On a two-roll mill for white silicone, this spinning tool peels a soft band up to 12 mm thick off a chromed roll of 180 mm radius and curls it, without marking roll or stock if they touch. Its axis points at the roll's axis, and from there a steel hub's flat face lies 332 mm out; the hub is 140 mm in diameter, with a 50 mm central recess and six M6 screws on a 120 mm circle, and the tool's end must run 1 mm off the cold roll and stay clear when the tool is 30 K warmer. It turns at 93 rpm with 70 N m, takes 500 N sideways 108 mm from the hub, and 120 are needed a year.

Acetal is white, slides on silicone and is far softer than chrome, so a touch does no harm. It grows with heat, though: 151 mm x 0.00011 x 30 K = 0.5 mm. That uses half of the 1 mm gap and leaves the rest.

The tool is turned from 150 mm rod. The end toward the roll is slender, 56 to 60 mm across over 43 mm, which is several times the band's thickness. It then widens over 86 mm to the hub's 140 mm. The transitions are rounded, with 12 and 30 mm radii, so that stock doesn't lodge in a corner.

A 49.9 mm spigot, 8 mm high, centres it in the hub. Six M6 threads, 18 mm deep, take the screws. The side force makes 500 x 0.108 = 54 N m, at most 4 x 54/(6 x 0.12) = 300 N on one screw, which such a depth of plastic thread can hold.

The part in build123d (millimetres):

```python
"""Cone. z = 0 is the hub's flat face, 332 from the roll's axis, and the roll lies toward -z."""

import math
from functools import cache
from build123d import *

ROLL_D = 360
G1, G12, G14, G18 = (33.25, 2.309), (20.96, 1.814), (13.16, 1.337), (9.73, 0.907)  # pipe threads: diameter, pitch
ROD_SIZE = (16, 1.5)
CONE_GAP = 1
CONE_TIP_D, CONE_NECK_D, CONE_D, CONE_NECK, CONE_RIM, CONE_TOP = 56, 60, 140, 224, 310, 332
HUB_RECESS = 50
CONE_CIRCLE = 120
PITCH = {4: 0.7, 5: 0.8, 6: 1, 8: 1.25, 10: 1.5, 12: 1.75, 16: 2, 20: 2.5}
CORE = {4: 3.3, 5: 4.2, 6: 5, 8: 6.8, 10: 8.5, 12: 10.2, 16: 14, 20: 17.5, ROD_SIZE: 14.5, G18: 8.8, G14: 11.8, G12: 19, G1: 30.9}  # tap drills
ADD, CUT = Mode.ADD, Mode.SUBTRACT
UP = (Align.CENTER, Align.CENTER, Align.MIN)
TO = {"+x": Rot(0, 90, 0), "-x": Rot(0, -90, 0), "+y": Rot(-90, 0, 0), "-y": Rot(90, 0, 0), "+z": Rot(0, 0, 0), "-z": Rot(180, 0, 0)}
ORIGIN = [(0, 0, 0)]


def on(point, way="+z", spin=0):
    """A place at point, with its z along way."""
    return Pos(*point) * TO[way] * Rot(0, 0, spin)


def circle(d, count, start=0):
    """Points on a bolt circle."""
    turns = [math.radians(start + 360 * k / count) for k in range(count)]
    return [(d / 2 * math.cos(t), d / 2 * math.sin(t)) for t in turns]


def at_z(z, points):
    return [(x, y, z) for x, y in points]


def outline(plane, corners):
    """A sketch through corners (u, v) or (u, v, radius)."""
    with BuildSketch(plane) as sketch:
        Polygon(*[c[:2] for c in corners], align=None)
        for u, v, r in (c for c in corners if len(c) == 3 and c[2]):
            fillet(sketch.vertices().sort_by_distance((u, v, 0))[0], r)
    return sketch.sketch


def turned(profile, mode=ADD):
    """A profile of (diameter, z) or (diameter, z, radius), revolved about z."""
    revolve(outline(Plane.XZ, [(p[0] / 2, *p[1:]) for p in profile]), Axis.Z, mode=mode)


def boss(d, length, way="+z", points=ORIGIN, mode=ADD):
    with Locations(*[on(p, way) for p in points]):
        Cylinder(d / 2, length, align=UP, mode=mode)


def drill(d, depth, way="+z", points=ORIGIN):
    boss(d, depth, way, points, CUT)


def thread_of(size):
    """Diameter and pitch of a metric size; fine and pipe threads are given so."""
    return size if isinstance(size, tuple) else (size, PITCH[size])


def tap(size, depth, way, points):
    """Blind tapped holes, drilled three pitches deeper than the thread."""
    d, pitch = thread_of(size)
    drill(d, depth, way, points)
    drill(CORE[size], math.ceil(depth + 3 * pitch), way, points)


@cache
def make_cone():
    tip = ROLL_D / 2 + CONE_GAP - CONE_TOP
    with BuildPart() as cone:
        turned([(0, tip), (CONE_TIP_D, tip, 5), (CONE_NECK_D, CONE_NECK - CONE_TOP, 12), (CONE_D, CONE_RIM - CONE_TOP, 30), (CONE_D, 0),
                (HUB_RECESS - 0.1, 0), (HUB_RECESS - 0.1, 8), (0, 8)])
        tap(6, 18, "-z", at_z(0, circle(CONE_CIRCLE, 6)))
    return cone.part


result = make_cone()
```
